When a robot hand's thumb bends at its root, its end joint has to bend too. This part does that: it couples a fixed pin just beyond the root joint's axis to a pin in the thumb's tip, 33.15 mm from centre to centre.

Both ends get a pressed bronze bush with a spigot 2.82 mm across and 1.0 mm long, and a 3.3 mm flange on one side. The part moves in a slot 2.0 mm wide, beside a 0.6 mm sensor lead. The slot's floor is 4.85 mm to the palm side of the thumb's centre line. The centre line of the part starts 0.8 mm behind that line at the root and ends 3.3 mm in front of it at the tip.

In a grip it is pulled with up to 310 N. It is pushed when the motor opens the thumb against an obstacle. Indoors, greased, 200 a year.

The bush's spigot and the lead beside the part allow 1 mm of thickness, so strength has to come from the material and the outline. I cut it by laser from 1 mm spring steel, then drill and ream the eyes to 2.80 mm for the press fit.

Each eye is 4 mm across. Beside the hole 2 x 0.6 x 1 = 1.2 mm² is left, the smallest section: 310 / 1.2 = 258 MPa, which spring steel carries easily.

Pushing is the other case. A plain strip 1.8 mm wide would buckle sideways at about π² x 206,000 x 0.15 / 33.15² = 277 N, less than the pull it can carry. So the strip swells to 3.2 mm in the middle, where buckling bends it most, and stays 1.8 mm near the eyes. The belly keeps well clear of the slot's floor. Fillets of 1 mm lead the strip into the eyes.

CAD program (build123d, mm):

```python
"""Thumb first link, drawn flat: the root eye's centre is the origin, the tip's eye lies along +x, the thickness runs up from z = 0.

The pins' coordinates are in the thumb instead: (toward its back, along its centre line), each from its own joint's axis.
"""

from functools import cache
from build123d import *

FIRST_L = {"finger": 47, "long": 53, "little": 36, "thumb": 34}
KNUCKLE_ANCHOR = (0.8, 4.3)
LINK_PIN = {"middle": (-3.2, 3.3), "finger": (-3.1, 2.9), "thumb": (-3.3, 3.2)}
LINK_T = 1
LINK_W = 1.8
LINK_BELLY = 3.2
EYE_R = 2
EYE_D = 2.8
LOW = (Align.CENTER, Align.CENTER, Align.MIN)


def link_ends(anchor, length, pin):
    return Vector(0, *anchor), Vector(0, pin[0], length + pin[1])


def link_outline(span):
    half, neck = LINK_W / 2, 3 * EYE_R
    with BuildSketch() as outline:
        with BuildLine():
            for way in (1, -1):
                Line((0, way * half), (neck, way * half))
                ThreePointArc((neck, way * half), (span / 2, way * LINK_BELLY / 2), (span - neck, way * half))
                Line((span - neck, way * half), (span, way * half))
            for x in (0, span):
                Line((x, -half), (x, half))
        make_face()
        with Locations((0, 0), (span, 0)):
            Circle(EYE_R)
        fillet([v for v in outline.vertices() if abs(abs(v.Y) - half) < 0.01 and min(v.X, span - v.X) < EYE_R], 1)
    return outline.sketch


@cache
def link(span):
    with BuildPart() as strip:
        extrude(link_outline(span), LINK_T)
        with Locations((0, 0), (span, 0)):
            Cylinder(EYE_D / 2, LINK_T, align=LOW, mode=Mode.SUBTRACT)
    return strip.part


def link_span(ends):
    return (ends[1] - ends[0]).length


FIRST_LINKS = {kind: link_ends(KNUCKLE_ANCHOR, length, LINK_PIN["thumb" if kind == "thumb" else "middle"]) for kind, length in FIRST_L.items()}

result = link(link_span(FIRST_LINKS['thumb']))
```
